A drone motor's shaft runs in two ball bearings and is held from one end. This piece closes the stack there: it must press on the last bearing's inner ring and keep the shaft from being pulled out.

- Datum: the outer face of that inner ring, on the shaft's axis.
- Inner ring: 17 mm bore, 22.8 mm outside. The outer ring begins at 23.3 mm and stands still.
- The 17 mm shaft ends 0.5 mm inside the face, and has an M8 thread in its end.
- Thrust: up to 450 N, pulling the shaft away from this end, at up to 3,000 rpm.
- Air and rain pass through the motor.
- 640 a year.

A thick washer under an M8 screw is all this needs. Because the shaft stops 0.5 mm short, the washer bridges the gap and presses on the inner ring instead of bottoming on the shaft.

The outside is 22 mm. That covers the inner ring from its 17 mm bore almost to its edge, and, when centred, stays 0.65 mm clear of the outer ring, which doesn't turn. The hole is 9 mm, free on the M8 screw. That play lets the washer sit 0.5 mm off centre, which leaves only 0.15 mm, so centre it on the ring as the screw is tightened.

It is 3 mm thick. The 450 N of thrust shears it round the shaft's edge by 450/(π × 17 × 3) = 3 MPa, so the thickness is there for the screw's clamping, which tries to dish the washer into the gap.

That clamping needs a limit. A button head is 14 mm wide, so it presses 1.5 mm inside the ring's 17 mm bore. With that lever, 304 that yields at 210 MPa gives way at 2π × (210 × 3²/4) × (11 − 4.5)/1.5 = 13 kN. At an M8 screw's usual 25 N·m the pull is about 25,000/(0.2 × 8) = 15.6 kN, which would push the washer down onto the shaft. Tighten it to 5 N·m, with thread lock: that clamps with about 3.1 kN, seven times the thrust.

I laser-cut it from 304 sheet, since it sits in wet air without cover. The sheet's own faces are flat enough to bear on the ring, so it only needs tumbling to take off the burr.

CAD program (build123d, mm):

```python
"""Shaft retainer."""

from build123d import *

CLEAR = {3: 3.4, 4: 4.5, 5: 5.5, 6: 6.6, 8: 9, 10: 11, 12: 13.5}  # clearance holes
SPACER_D = 22
RETAINER_T = 3


def holes(d, places):
    with Locations(*places):
        Circle(d / 2, mode=Mode.SUBTRACT)


def ring_sketch(outside, inside, screws=(), d=0):
    with BuildSketch() as ring:
        Circle(outside / 2)
        Circle(inside / 2, mode=Mode.SUBTRACT)
        if screws:
            holes(d, screws)
    return ring.sketch


def retainer_sketch():
    return ring_sketch(SPACER_D, CLEAR[8])


sketch = retainer_sketch()
thickness = RETAINER_T

with BuildPart() as piece:
    extrude(sketch, thickness, dir=(0, 0, 1))

result = piece.part
```
